Behind each motor of a small quadcopter, the joint between arm and pod needs a cover that also hides the motor's leads. Origin: rotor axis at the floor; x outward, z up.

- It slides along the arm, a 3.5 mm square tube at z = 29, over the pod's tongue: x = -15.6 to -28.2, at its root 6.2 mm wide and z = 20 to 37.8. All four of its sides are drafted by 0.8° toward the hub, which leaves it 5.85 mm wide at x = -28.2. A nose 5.5 mm wide and 5.6 mm high goes on to x = -33.
- Motor cage: radius 5.5 about x = -11.3, top at z = 39.
- The motor, 8.5 mm across, ends at z = 44.5 in an 8.3 mm cap, on which a block from x = -14.3 to -10.7 rises to z = 45.1. The motor must not work upward. Its leads leave at the top and drop to two splices, 1.5 × 5 mm, at x = -18.9, z = 33 to 38.
- One 1.7 mm screw from below at x = -26 holds tongue, arm and cover.
- Sits in the propeller's downwash; 40,000 a year.

Because the cover slides on along the arm, it can be moulded along that same line. It is a PA6 box with 1 mm walls, open at the pod's end and drafted toward the nose, so its only side action is a pin from below, which forms the screw hole.

The box is 8.4 mm wide and 20 mm high, which leaves 0.1 mm on each flank of the tongue. Its floor rests on the tongue's underside, where the screw clamps it. A 3.7 mm square hole in the nose passes the arm, and both nose corners are bevelled by 5 mm.

On top, a sloping hollow fin 4.6 mm wide gives the leads their way down from the motor. At its upper edge a short tab reaches 0.75 mm over the motor's end cap, with 0.2 mm between them, so the motor can't climb out. The mouth is cut to a 5.7 mm radius to follow the motor cage.

The model, in FreeCAD:

```python
"""Pod cover."""

import math
import FreeCAD as App
import Part
from FreeCAD import Vector

WALL = 1.0
DRAFT = 0.8
PLAY = 0.2  # between mouldings that slide together
FRAME_CLEAR_D = 1.9
ROTOR_R = 115
ARM_SIDE = 3.5
ARM_L = 78
ARM_Z, ARM_START = 29, 15
ARM_HOLE_IN = 4
MODULE = 0.3
PINION_TEETH, GEAR_TEETH = 11, 64
MOTOR_X = -(MODULE * (PINION_TEETH + GEAR_TEETH) / 2 + 0.05)
MOTOR_L = 20
RING_TOP = 24.5
CAGE_R = 5.5
CAGE_TOP = 39
ARM_END = ARM_START + ARM_L - ROTOR_R
POD_SCREW_X = ARM_END - ARM_HOLE_IN
COVER_MOUTH, COVER_NOSE, COVER_W, COVER_H, COVER_BEVEL = -16, -34.3, 8.4, 20, 5
COVER_Z, COVER_EDGE_R = ARM_Z - COVER_H / 2, 0.6
FIN_W, FIN_FOOT, FIN_KNEE, FIN_EDGE_R, TAB_END = 4.6, -25.5, -17.2, 1.2, -14.7
MOTOR_TOP = RING_TOP + MOTOR_L
FIN_TOP = MOTOR_TOP + PLAY + WALL
EAR_SINK_D = 3.6


def drafted_box(width, bottom, top, length):
    """A box from the mouth toward the nose, drafted on its four long sides."""
    sections = []
    for run in (0, length):
        draw_in = run * math.tan(math.radians(DRAFT))
        x, y = COVER_MOUTH - run, width / 2 - draw_in
        low, high = bottom + draw_in, top - draw_in
        corners = [Vector(x, -y, low), Vector(x, y, low), Vector(x, y, high), Vector(x, -y, high)]
        sections.append(Part.makePolygon(corners + corners[:1]))
    return Part.makeLoft(sections, True, True)


def cover_shape(inset):
    """The cover's outside, or with an inset its room: a bevelled box under a sloping fin."""
    shape = drafted_box(COVER_W - 2 * inset, COVER_Z + inset, COVER_Z + COVER_H - inset,
                        COVER_MOUTH - COVER_NOSE - inset)
    nose = [e for e in shape.Edges
            if e.CenterOfMass.x < COVER_NOSE + inset + 0.1 and abs(e.CenterOfMass.y) < 0.01]
    shape = shape.makeChamfer(COVER_BEVEL - 0.6 * inset, nose)
    if not inset:
        cheeks = [e for e in shape.Edges
                  if abs(e.CenterOfMass.y) > 1 and e.CenterOfMass.x < COVER_MOUTH - 1]
        shape = shape.makeFillet(COVER_EDGE_R, cheeks)

    root = ARM_Z + COVER_H / 2 - 0.5 - inset
    fin_top = FIN_TOP - inset
    fin = drafted_box(FIN_W - 2 * inset, fin_top - COVER_H / 2, fin_top, COVER_MOUTH - FIN_FOOT)
    knee = Vector(FIN_KNEE + 0.4 * inset, -COVER_W / 2, fin_top)
    foot = Vector(FIN_FOOT + 0.4 * inset, -COVER_W / 2, root)
    upper = knee + (knee - foot)
    lower = foot - (knee - foot)
    above = Part.makePolygon([lower, upper, Vector(lower.x, lower.y, upper.z), lower])
    fin = fin.cut(Part.Face(above).extrude(Vector(0, COVER_W, 0)))
    if not inset:
        slope = [e for e in fin.Edges if 0.5 < abs(e.tangentAt(e.FirstParameter).z) < 0.9]
        fin = fin.makeFillet(FIN_EDGE_R, slope)
    return shape.fuse(fin).removeSplitter()


cover = cover_shape(0).cut(cover_shape(WALL))

# Tab over the motor's end cap
tab = Part.makeBox(TAB_END - COVER_MOUTH, FIN_W, WALL, Vector(COVER_MOUTH, -FIN_W / 2, FIN_TOP - WALL))
cover = cover.fuse(tab).removeSplitter()

# The mouth follows the motor cage
cover = cover.cut(Part.makeCylinder(CAGE_R + PLAY, CAGE_TOP + PLAY - COVER_Z, Vector(MOTOR_X, 0, COVER_Z)))
arm = ARM_SIDE + PLAY
cover = cover.cut(Part.makeBox(3 * WALL, arm, arm, Vector(COVER_NOSE - 1.5 * WALL, -arm / 2, ARM_Z - arm / 2)))

# Screw hole with a spot face
screw = Vector(POD_SCREW_X, 0, COVER_Z)
cover = cover.cut(Part.makeCylinder(FRAME_CLEAR_D / 2, 2 * WALL, screw))
cover = cover.cut(Part.makeCylinder(EAR_SINK_D / 2, 0.2, screw))

result = cover.removeSplitter()
Part.show(result)
```
